The front of a dispenser's 2 mm sheet housing has an opening of 314 x 131 mm with R20 corners, centred 113.5 mm above the bench; two doors fill its middle, and this part closes the right end, holds the doors' rods and carries two push buttons. From the opening's centre line the doors reach 82.5 mm, and their four 4 mm rods end at 89.5 mm, lying 7.5 and 16.5 mm behind the front face at heights of 64 and 158 mm. Four M4 studs, 8 mm long with weld flanges 5.5 mm across and 0.8 mm high, stand on the back of the housing's wall, 104 and 148 mm out and 72 mm above and below the opening's centre. The buttons, with 25 mm threaded bodies, 28 mm flanges and 29 mm nuts, sit 119.5 mm out at heights of 90 and 154 mm and are pressed with up to 5 N; 200 insets are made a year, and they are wiped with 70% ethanol.

One milled piece of 6061-T6 sets the doors' pivots and the visible face together, so at this end the doors stay in line with the face. At 200 a year milling needs no tooling, and powder coating matches it to the housing. The rods' and buttons' holes are plugged while it is coated: they have only 0.05 and 0.1 mm of play a side, and the coat is 0.06 to 0.1 mm thick.

The face fills the opening flush, with a 1 mm gap. Behind it a 3 mm flange overlaps the housing by 3 mm at the side and 12.5 mm above and below. There, four 4.8 mm holes go over M4 studs welded to the wall, with play to centre the face. A 1 mm counterbore clears each stud's weld flange.

Along the doors runs a block 10 mm wide and 21 mm deep overall. Its four blind holes, 4.1 mm across and 6.6 mm deep, hold the rods' ends without any clips. The block stands 0.9 mm from the doors, enough for a thin washer.

Face and flange make 5 mm at the buttons, whose 25.2 mm holes leave their nuts clear of the block.

CAD program (CadQuery, mm):

```python
"""Right inset."""

import cadquery as cq

WALL = 2
SEAM = 1
OPENING_W, OPENING_H, OPENING_R, OPENING_Z = 314, 131, 20, 113.5
DOOR_W = 165
KEY_X = 119.5
KEY_LOW = 90
KEY_HIGH = 154
INSET_T = 5
INSET_X = DOOR_W / 2 + 0.9
STUDS = [(x, OPENING_Z + z) for x in (104, 148) for z in (-72, 72)]
DOOR_Y, UPPER_Z, LOWER_Z, ANCHOR = 7.5, 158, 64, 9
ROD_D = 4
ROD_L = 179
GRIP = 4


def block(xs, ys, zs):
    size = [b - a for a, b in (xs, ys, zs)]
    return cq.Workplane("XY").box(*size, centered=False).translate((xs[0], ys[0], zs[0]))


def sunk(hole, head, grip=GRIP, depth=10):
    """A hole down from z = 0, with a counterbore above it for a stud's weld flange."""
    return cq.Workplane("XY").circle(hole / 2).extrude(-grip).union(cq.Workplane("XY").circle(head / 2).extrude(depth))


heights = (OPENING_Z - 78, OPENING_Z + 78)
half_h = OPENING_H / 2 - SEAM

part = (
    block((INSET_X, OPENING_W / 2 - SEAM), (0, WALL), (OPENING_Z - half_h, OPENING_Z + half_h))
    .edges("|Y and >X")
    .fillet(OPENING_R - SEAM)
)
part = part.union(block((INSET_X, OPENING_W / 2 + 3), (WALL, INSET_T), heights))  # flange
part = part.union(block((INSET_X, INSET_X + 10), (WALL, 21), heights))  # carries the door rods

rod_holes = (
    cq.Workplane("YZ", origin=(INSET_X, 0, 0))
    .pushPoints([(DOOR_Y + y, z) for z in (UPPER_Z, LOWER_Z) for y in (0, ANCHOR)])
    .circle(ROD_D / 2 + 0.05)
    .extrude(ROD_L / 2 - INSET_X + 0.5)
)
part = part.cut(rod_holes)

screw = sunk(4.8, 7).rotate((0, 0, 0), (1, 0, 0), 90)
for x, z in STUDS:
    part = part.cut(screw.translate((x, WALL + 1, z)))

key_holes = (
    cq.Workplane("XZ")
    .pushPoints([(KEY_X, KEY_LOW), (KEY_X, KEY_HIGH)])
    .circle(12.6)
    .extrude(INSET_T + 1, both=True)
)
result = part.cut(key_holes)
```
